Two of these hold a barber pole to masonry, hidden inside its upright wall rail, so 20,000 a year are needed; each carries an M8 stud that passes through an 11 mm hole in the rail's face, where a nut on a 16 mm washer clamps the rail. The inside of that face is 11.8 mm from the wall, a cable runs 11.4 mm to one side of the stud's axis, and the rail is free for 50 mm above and below it, except for the cable's clips: one each way, 25 to 35 mm from the stud, reaching sideways to 5.2 mm from its axis and back to 6.5 mm from the wall. The installer uses 5 mm screws in 8 mm plugs, which won't be drilled exactly, and a sideways push on the pole pulls the stud straight out with 500 N in a place that may be damp.

The bracket must reach 11.8 mm from the wall, back the rail's face and leave the cable alone. A strap 90 mm long and 20 mm wide runs along the rail, 1.4 mm clear of the cable. Its feet, 2.5 mm thick, pass 4 mm behind the clips. Its middle is raised on 45° flanks to bear flat inside the face, so tightening the nut doesn't dent the rail.

Two slots 70 mm apart, 5.5 mm wide with 6 mm of travel, take up drilling errors along the rail. They stay more than two thicknesses from the bends.

The material is DC01 steel, 2.5 mm thick, formed in a progressive die and zinc plated. With the feet held flat, 500 N gives 500 × 70 / 8 = 4.4 N·m at the middle. At the washer's edge 2.4 N·m is left, or 114 MPa. Across the 8 mm stud hole the strap alone would see about 350 MPa, and across a slot, where 14.5 mm of width is left, about 290 MPa. So it relies on the tightened nut and wall screws, and must be tested.

CAD program (CadQuery, mm):

```python
"""Wall bracket. A strap with two slots; its raised middle carries the stud and bears inside the rail's face."""

import math

import cadquery as cq

SHEET = 1.2
RAIL_DEPTH = 13
BRACKET_L, BRACKET_W, BRACKET_T, BRACKET_TOP, BRACKET_CORNER = 90, 20, 2.5, 24, 4
BRACKET_RISE = RAIL_DEPTH - SHEET - BRACKET_T  # at 45 degrees
SLOT_PITCH, SLOT_W, SLOT_TRAVEL = 70, 5.5, 6  # for 5 mm screws in 8 mm plugs
WALL_STUD_D = 8

top = BRACKET_RISE + BRACKET_T
middle = top / 2
bend_top, bend_foot = BRACKET_TOP / 2, BRACKET_TOP / 2 + BRACKET_RISE
miter = BRACKET_T / 2 * math.tan(math.radians(22.5))
half = [
    (bend_top + miter, top),
    (bend_foot + miter, BRACKET_T),
    (BRACKET_L / 2, BRACKET_T),
    (BRACKET_L / 2, 0),
    (bend_foot - miter, 0),
    (bend_top - miter, BRACKET_RISE),
]


def at_bend(edge):
    return abs(edge.Center().x) < BRACKET_L / 2 - 1


def inside_bend(edge):
    return at_bend(edge) and abs(edge.Center().z - middle) < BRACKET_RISE / 2


def outside_bend(edge):
    return at_bend(edge) and abs(edge.Center().z - middle) > BRACKET_RISE / 2


bracket = (
    cq.Workplane("XZ")
    .polyline(half + [(-x, z) for x, z in reversed(half)])
    .close()
    .extrude(BRACKET_W / 2, both=True)
)
bracket = bracket.edges("|Y").filter(inside_bend).fillet(BRACKET_T)
bracket = bracket.edges("|Y").filter(outside_bend).fillet(2 * BRACKET_T)
bracket = bracket.edges("|Z").fillet(BRACKET_CORNER)

stud_hole = cq.Workplane("XY").circle(WALL_STUD_D / 2).extrude(RAIL_DEPTH)
slots = (
    cq.Workplane("XY")
    .rarray(SLOT_PITCH, 1, 2, 1)
    .slot2D(SLOT_TRAVEL + SLOT_W, SLOT_W)
    .extrude(RAIL_DEPTH)
)

result = bracket.cut(stud_hole).cut(slots)
```
